This piston works in an oblong bore of 31 x 18 mm with round ends, at up to 7 bar on either side. Datum: the middle of its underside at the bottom of the stroke, Z up. It rests there on a rim about 2.1 mm wide round the bore's edge, and rises 5 mm to a bush, 12 mm across, whose face is at Z 16.5. The bore's roof is at Z 16.8. A spring, 16.2 mm outside and 12.4 inside, presses on it at Z 3.6 with 110 to 158 N; fitting it takes 11.5 mm of preload. A guided steel rod, 6.96 mm across, ends at Z 8 with an M4 thread 17.6 mm deep. Its seal sits in the bush, in a groove 9.6 mm across behind a lip 1 mm thick. Two magnetic switches run in slots at X ±3, Y 12.7, and need a 3 x 4 mm magnet each, centred at Z 9.4. 1,500 a year.

The rod is guided, so the piston need not touch the bore. It is a plate 3.6 mm thick with 0.15 mm of clearance and one groove, 2 mm wide, for a 1.78 mm X-ring, which does not roll on the straight sides. I mill it from 6061-T6, with hub, posts and groove in one holding.

The hub is 11.8 mm across to centre the spring and 11.5 mm high to meet the bush after 5 mm. A socket in its top locates the rod.

An M4 x 20 screw comes from below, its head sunk in a 7.5 mm counterbore, on a bonded seal 1 mm thick that keeps air out of the screw's hole. It reaches 16.5 mm into the rod, more than the spring's preload, so it can draw the piston in from a slack spring. It is tightened to 1.8 Nm only, because the rod's end bears on about 13 mm² of aluminium.

Two posts of 4.4 mm hold the magnets outside the spring, 0.2 mm clear of the bore.

The model, in build123d:

```python
"""Piston. The origin is the brief's datum; STOP_Z, WEDGE_Z and PISTON_Z are heights above the housing's base, 7.2 mm below it."""

from build123d import *

LEAD = 0.3  # lead-in chamfers
EDGE = 0.2  # broken edges
PISTON_STROKE = 5
BORE_L = 31
BORE_W = 18
ROD_HOLE = 7
GLAND_W = 2
PISTON_GLAND = 1.55
STOP_Z = 23.7
WEDGE_Z = 34.2
ROD_L = 19
RECESS_H = 4
SPIGOT_H = 3.2
PISTON_Z = RECESS_H + SPIGOT_H
PISTON_T, LAND, PISTON_PLAY = 3.6, 0.8, 0.15
HUB_D, HUB_H = 11.8, STOP_Z - PISTON_STROKE - PISTON_Z  # the hub centres the spring and stops on the bush
HUB_RELIEF_D, HUB_RELIEF_H = 9.6, 0.3  # keeps that stop off the lip of the rod seal's groove
SOCKET_H = HUB_H + PISTON_Z - (WEDGE_Z - ROD_L)
PISTON_HOLE = 4.3
PISTON_CBORE = 7.5
PISTON_CBORE_H = 5.5
POST_X, POST_Y, POST_D = 8.7, 6.2, 4.4  # two posts beside the spring hold the magnets well up the C-slots, so that a switch lies wholly in its slot
POSTS = [(POST_X, POST_Y), (-POST_X, POST_Y)]
MAGNET_POCKET = 3.1
MAGNET_POCKET_H = 4.1
ON_FLOOR = (Align.CENTER, Align.CENTER, Align.MIN)
HANGING = (Align.CENTER, Align.CENTER, Align.MAX)


def facing(at, way):
    """A place on a face whose outward normal is way."""
    return Plane(origin=at, z_dir=way).location


def under(x, y, z=0):
    return facing((x, y, z), (0, 0, -1))


def drilled(d, depth, lead=0):
    """A hole down from each current location, with its lead-in."""
    Cylinder(d / 2, depth, align=HANGING, mode=Mode.SUBTRACT)
    if lead:
        Cone(d / 2 - lead, d / 2 + lead, 2 * lead, align=HANGING, mode=Mode.SUBTRACT)


def bore_outline(inset=0):
    """The cylinder's oblong, drawn in all round."""
    with BuildSketch() as outline:
        SlotOverall(BORE_L - 2 * inset, BORE_W - 2 * inset)
    return outline.sketch


with BuildPart() as piston:
    extrude(bore_outline(PISTON_PLAY), PISTON_T)
    chamfer(piston.edges().group_by(Axis.Z)[0], EDGE)

    # Seal groove
    with BuildSketch(Plane.XY.offset(LAND)):
        add(bore_outline())
        add(bore_outline(PISTON_GLAND), mode=Mode.SUBTRACT)
    extrude(amount=GLAND_W, mode=Mode.SUBTRACT)

    # Hub, with the rod's socket
    Cylinder(HUB_D / 2, HUB_H, align=ON_FLOOR)
    chamfer(piston.edges().group_by(Axis.Z)[-1], LEAD)
    with Locations((0, 0, HUB_H)):
        drilled(HUB_RELIEF_D, HUB_RELIEF_H)
        drilled(PISTON_HOLE, HUB_H)
    with Locations((0, 0, HUB_H - HUB_RELIEF_H)):
        drilled(ROD_HOLE, SOCKET_H - HUB_RELIEF_H, LEAD)

    # Posts, with the magnets' pockets
    with Locations(*[(x, y, HUB_H) for x, y in POSTS]):
        Cylinder(POST_D / 2, HUB_H - PISTON_T, align=HANGING)
        drilled(MAGNET_POCKET, MAGNET_POCKET_H, LEAD)

    # Screw head, from below
    with Locations(under(0, 0)):
        drilled(PISTON_CBORE, PISTON_CBORE_H, EDGE)

result = piston.part
```
